Twelve magnets of alternating pole stand side by side on a steel plate in a linear motor's track, and a spacer must hold them at 18 mm pitch while their glue sets, because neighbours pull together. The plate measures 63.5 x 215.6 mm; the magnets, 45 x 16 x 6 mm, lie across its centreline with the outermost centred 8.8 mm from its ends, and M3 cap screws with 3 mm heads pass through it 27.5 mm either side of the centreline, every 36 mm from 8.8 mm inside one end. The spacer stays in the track for life, in indoor air, and must not lead flux between magnets; their cover reaches down to 2.5 mm above the plate, the motor passes at 7.1 mm, and 2,000 spacers are needed a year.

Only 2 mm lies between neighbouring magnets, so the spacer is a flat ladder with rungs 1.8 mm wide. Its windows are 0.2 mm larger than the magnets each way, enough to drop them in and still hold the pitch. Laser cutting makes all windows and holes in one pass, without tooling.

Stainless 304 is practically non-magnetic; rungs of plain steel would lead part of each magnet's flux to the next.

The sheet is 1.52 mm thick. That guides the foot of each magnet, stays 1 mm below the edge of the cover, and puts the screw heads' tops at 4.5 mm, clear of the motor. The side strips are 9.15 mm wide and have 3.4 mm holes, so the track's own screws hold the frame down.

The two end windows are open. Only 0.7 mm of plate is left beyond them, too little for a sound rung, and the outer magnets still rest against their inner rungs.

CAD program (OpenSCAD, mm):

```openscad
// Magnet frame.

$fn = 96;

CLEAR_3 = 3.4;
SHEET = 1.52;  // thickness of the frame's sheet
POLE = 18;
POLES = 12;
TRACK_W = 63.5;
TRACK_L = POLE * POLES - 0.4;
MAGNET_L = 45;
MAGNET_W = 16;
MAGNET_PLAY = 0.2;
MAGNET_YS = [for (i = [0 : POLES - 1]) POLE * (i - (POLES - 1) / 2)];
TRACK_PATTERN = [for (x = [-27.5, 27.5], i = [0 : 2 : POLES - 1]) [x, MAGNET_YS[i]]];  // beside the north poles, so a plate fits one way round

module rounded_rectangle(w, l, r) {
    offset(r = r)
        square([w - 2 * r, l - 2 * r], center = true);
}

linear_extrude(height = SHEET)
    difference() {
        rounded_rectangle(TRACK_W, TRACK_L - 2, 1);  // the end windows are open
        for (y = MAGNET_YS)
            translate([0, y])
                square([MAGNET_L + MAGNET_PLAY, MAGNET_W + MAGNET_PLAY], center = true);
        for (p = TRACK_PATTERN)
            translate(p)
                circle(d = CLEAR_3);
    }
```
